A worm gearbox drives a robot's shoulder through two toothed belts, and this piece sets how tight they are. It sits between the gearbox's end face, 42 mm wide and reaching from 48 mm below to 35 mm above the output shaft, and a parallel wall. With the belts straight but slack the gap is 6.6 mm; they need the shafts 0.9 mm further apart. Four M5 screws pass from the wall into the gearbox, 22 mm above and 28 mm below the shaft, 15 mm to each side, and clamp the piece while the belts pull the gearbox away with about 460 N. It is dropped in from above, onto rails 48.3 mm below the shaft, and must come out again when the belts wear; a cover lies 53 mm above the shaft. The gearbox runs warm. The yearly need is one, plus other thicknesses for adjustment.

The thickness is the whole job: 6.6 − 0.9 = 5.7 mm. Printing suits this, since a new thickness costs only a changed height and a few hours on the printer. The piece lies flat and is built in 0.1 mm layers, so its thickness can be chosen in steps that fine. It is solid, because a sparse filling would give way under the screws, which would draw the gearbox too far back, overtighten the belts and work loose, and PETG because the gearbox runs warm.

It covers the gearbox's whole end, 42 × 83 mm, which spreads the clamping force. It stands on the rails, so the four 5.5 mm holes lie at the right height. A tab 20 mm wide rises 16 mm above the gearbox to lift the piece by. The tab is thinner than the plate, 2.7 mm, and ends 2 mm under the cover.

The part in OpenSCAD (millimetres):

```openscad
// Drive spacer, built where it sits in the robot.
//
// Z is up, and Y runs from the shoulder toward the wall, whose face is y = 120.
// The gearbox's output shaft lies along X, at y = 79.3 and z = 186.

$fn = 96;
eps = 0.01;

// the shoulder's axis, from the robot's origin
shoulder_y = -82;
shoulder_z = 176;
clear_d = 5.5;  // M5

// The worm gearbox, in its own frame: Z is the output's axis, Y is up, and the motor lies toward -x.
motor_box = [[-35, 35], [-48, 35], [-21, 21]];  // x, y and z, from and to
shoulder_holes = [for (y = [22, -28], z = [15, -15]) [y, z]];

// The toothed belt with its two pulleys, T5
belt_pitch = 5;
belt_teeth = 100;
belt_large = 50;
belt_small = 20;
belt_draw = 0.9;  // how far the pulleys are drawn apart beyond the loose belt's centres, to take up the play and tension it

function radius(teeth) = teeth * belt_pitch / (2 * PI);

function loose_centres(big, little, span, rounds = 20) =
    rounds == 0 ? span :
    let (
        a = asin((big - little) / span),
        wrap = PI * (big + little) + 2 * a * PI / 180 * (big - little)
    )
    loose_centres(big, little, (belt_teeth * belt_pitch - wrap) / (2 * cos(a)), rounds - 1);

belt_centres = belt_draw
    + loose_centres(radius(belt_large), radius(belt_small), belt_teeth * belt_pitch / 3);

housing_top = 242;
housing_back = 134;
back_wall = 14;
cover_t = 3;
motor_z = 186;
motor_y = shoulder_y + sqrt(pow(belt_centres, 2) - pow(motor_z - shoulder_z, 2));
rail_top = motor_z + motor_box[1][0] - 0.3;
drive_spacer = housing_back - back_wall - motor_y - motor_box[0][1];

high = motor_box[1];
wide = motor_box[2];
back = housing_back - back_wall;

module block(x, y, z) {
    translate([x[0], y[0], z[0]])
        cube([x[1] - x[0], y[1] - y[0], z[1] - z[0]]);
}

// The clearance holes of the shoulder motor's screws
module screw_holes() {
    for (hole = shoulder_holes)
        translate([hole[1], back + eps, motor_z + hole[0]])
            rotate([90, 0, 0])
                cylinder(d = clear_d, h = drive_spacer + 2 * eps);
}

difference() {
    union() {
        block(wide, [back - drive_spacer, back], [rail_top, motor_z + high[1]]);
        // tab to lift it by
        block([-10, 10], [back - drive_spacer, back - 3],
              [motor_z + high[1] - 1, housing_top - cover_t - 2]);
    }
    screw_holes();
}
```
